- The fixed contact of an outdoor switch must stand higher than the post that carries it, to be level with the moving blade. This part makes up the height.
- Datum: the top of the post's cap, where two flat bosses lie within a 54 mm circle.
- Two M8 screws, 18 mm either side of the post's axis, pass through contact and saddle into the bosses. A steel sleeve, 14 mm across and cut to suit, stands round each screw and takes its clamping force down to the cap.
- The contact is a flat copper bar, 40 mm wide. Its underside belongs 16 mm above the datum. Up to six 0.5 mm shims go under it for levelling; three is the normal number.
- An ice-bound blade can push the contact sideways with 420 N, 62 mm from the post's axis.
- It carries no current, but is live at 12 kV and stands in the weather for 25 years.
- 4,500 a year.

With three shims, 1.5 mm, under the contact, the saddle has to be 16 - 1.5 = 14.5 mm high. That leaves three shims to add or take away on site.

It is a channel, laser cut from 2 mm DC01, bent twice and hot-dip galvanised. A solid steel block of the same outline would weigh more than three times as much as saddle and sleeves together. The sleeves carry the screws' force, so the sheet is only squeezed between sleeve and shims, and mild sheet is enough.

Zinc plating would miss the 25 years. It is about 12 µm thick and weathers away at 0.7 to 2.1 µm a year, so the steel would be bare after 6 to 17 years. The galvanising is at least 55 µm thick on average, which lasts 26 years even at the faster rate. The saddles are hung in the bath, not spun in a basket: spun sheet this thin may keep only 45 µm, or 21 years. The zinc adds about 0.1 mm to the height, a fifth of a shim, and takes as much off the holes, which still clear the screws.

The deck is 40 mm wide, like the contact, and 54 mm long, so it spans both bosses and supports shims and contact between the screws. The sides are bent down to the cap and stiffen the deck along its length. The inside radius of the bends is 2 mm, equal to the sheet. Two 9 mm holes take the M8 screws and leave 4.5 mm of metal to the ends.

CAD program (build123d, mm):

```python
"""Contact saddle."""

from build123d import *

CLEAR = {5: 5.5, 6: 6.6, 8: 9, 10: 11, 12: 14}
Z_RAIL = 35
RAIL_H = 45
Z_FRAME = Z_RAIL + RAIL_H
SLEEVE_PROUD = 1
BUSH_FLANGE_T = 3
STOP_PLATE_T = 6
Z_SLEEVE = Z_FRAME + SLEEVE_PROUD
Z_STOP_PLATE = Z_SLEEVE + BUSH_FLANGE_T
LEVER_T = 3
DISH_T = 1
Z_LEVER = Z_STOP_PLATE + STOP_PLATE_T
Z_TURNING = Z_LEVER + LEVER_T + DISH_T
POST_H = 215
CAP_BOLTS = 36
BLADE_W = 40
STIFFENER_T = 2
Z_STIFFENER = Z_TURNING + POST_H
Z_BLADE = Z_STIFFENER + STIFFENER_T
SADDLE_L, SADDLE_T = 54, 2  # before hot-dip galvanising, which adds about 0.055 to each face
SHIMS = 3
SHIM_T = 0.5
CONTACT_RISE = Z_BLADE - Z_FRAME - POST_H
SADDLE_H = CONTACT_RISE - SHIMS * SHIM_T


def corners(sketch, *points):
    """The vertices of a sketch at the given points."""
    return [sketch.vertices().sort_by_distance((*point, 0))[0] for point in points]


def bent_section(points, thickness, radius):
    """The section of a bent strip along its middle line, with this inside radius at each bend."""
    line = [Vector(point) for point in points]
    ways = [(b - a).normalized() for a, b in zip(line, line[1:])]
    mitres = [Vector(-a.Y - b.Y, a.X + b.X) * (thickness / 2 / (1 + a.dot(b))) for a, b in zip(ways[:1] + ways, ways + ways[-1:])]
    left, right = ([tuple(point + mitre * side)[:2] for point, mitre in zip(line, mitres)] for side in (1, -1))
    with BuildSketch() as section:
        Polygon(*right, *left[::-1], align=None)
        for k in range(1, len(line) - 1):
            inner, outer = (left[k], right[k]) if ways[k - 1].cross(ways[k]).Z > 0 else (right[k], left[k])
            fillet(corners(section, inner), radius)
            fillet(corners(section, outer), radius + thickness)
    return section.sketch


side, top = (BLADE_W - SADDLE_T) / 2, SADDLE_H - SADDLE_T / 2
section = bent_section([(-side, 0), (-side, top), (side, top), (side, 0)], SADDLE_T, SADDLE_T)
with BuildPart() as saddle:
    extrude(Plane.XZ * section, amount=SADDLE_L / 2, both=True)
    with GridLocations(0, CAP_BOLTS, 1, 2):
        Hole(CLEAR[8] / 2)

result = saddle.part
```
